This piece holds the upright spindle of a sample carousel on its chassis. Take the chassis's top face as z = 0 and the spindle as axis.

The chassis is 4 mm thick, with a 32 mm bore and four M4 threads on a 42 mm circle. Two 6000 bearings (26 outside, 8 wide) have their undersides at z = -6 and z = 38. A loose ring, 25.9 across and 35.9 long, stands between their outer rings. The outer rings must not come out upward.

A gear 74 mm across turns below, its top at z = -9, with a 14 mm nose reaching up to the bearing. Above, the carousel's 28 mm boss starts at z = 51, with a 14 mm nose reaching down to the bearing. A gearbox stands 30 mm from the axis, and from z = 30 up a motor stands 26.8 mm from it.

The load is 24 N of weight, plus 35 N downward at 125 mm radius in a jam. The space is dry unless a spill gets in. Make 50 a year.

The jam's 35 N at 125 mm makes 4.4 N m. Over bearing centres 44 mm apart that is 99 N on each seat, so the fit matters more than strength. I turn the housing from aluminium 6061 and cut bore, pilot and flange in one chucking, which keeps the spindle square to the chassis.

The 26 mm bore runs straight through both seats and ends on a lip at z = -6. The lip's 22.5 mm opening leaves the inner ring free. Bearings and ring drop in from above, and a groove of 27.2 x 1.3 takes a standard circlip. The carousel's weight keeps the stack on the lip.

The pilot is 31.97 mm for the 32 mm bore. The flange is 52 x 6, inside the gearbox's 30 mm radius. The tube is 33 mm outside, so M4 cap heads still clear it by 1 mm, and 2.9 mm of wall remains at the groove. The piece ends at z = -8 and z = 50, each 1 mm from a turning part.

The model, in CadQuery:

```python
"""Bearing housing. The flange's underside lies on z = 0."""

import cadquery as cq

CLEAR = {2: 2.4, 2.5: 2.9, 3: 3.4, 4: 4.5, 5: 5.5}  # clearance holes
CHAMFER = 0.5
CHASSIS_T = 4
CHASSIS_Z = 36
CHASSIS_TOP = CHASSIS_Z + CHASSIS_T
BEARING_D = 26
BEARING_W = 8
LOWER_BEARING_Z, UPPER_BEARING_Z = 34, 78
HOUSING_LOW, HOUSING_TOP, HOUSING_D, HOUSING_PILOT, HOUSING_PLAY, HOUSING_LIP = 32, 90, 33, 32, 0.03, 22.5
FLANGE_D, FLANGE_T, FLANGE_SCREW_R = 52, 6, 21
CIRCLIP_GROOVE = 27.2
CIRCLIP_SLOT = 1.3
CIRCLIP_Z = UPPER_BEARING_Z + BEARING_W + 0.2


def turned(*outline):
    """A body of revolution about z through (radius, z) corners."""
    return cq.Workplane("XZ").polyline(outline).close().revolve(360, (0, 0, 0), (0, 1, 0))


low, top, seat, groove = (z - CHASSIS_TOP for z in (HOUSING_LOW, HOUSING_TOP, LOWER_BEARING_Z, CIRCLIP_Z))
pilot, tube, bore, flange, c = (HOUSING_PILOT - HOUSING_PLAY) / 2, HOUSING_D / 2, BEARING_D / 2, FLANGE_D / 2, CHAMFER

housing = turned((HOUSING_LIP / 2, low), (pilot - c, low), (pilot, low + c), (pilot, 0), (flange, 0), (flange, FLANGE_T - c), (flange - c, FLANGE_T), (tube, FLANGE_T),
                 (tube, top - c), (tube - c, top), (bore + c, top), (bore, top - c), (bore, seat), (HOUSING_LIP / 2, seat))
circlip_groove = cq.Workplane("XY", origin=(0, 0, groove)).circle(CIRCLIP_GROOVE / 2).extrude(CIRCLIP_SLOT)
flange_screws = cq.Workplane("XY").polarArray(FLANGE_SCREW_R, 45, 360, 4).circle(CLEAR[4] / 2).extrude(FLANGE_T)

result = housing.cut(circlip_groove).cut(flange_screws)
```
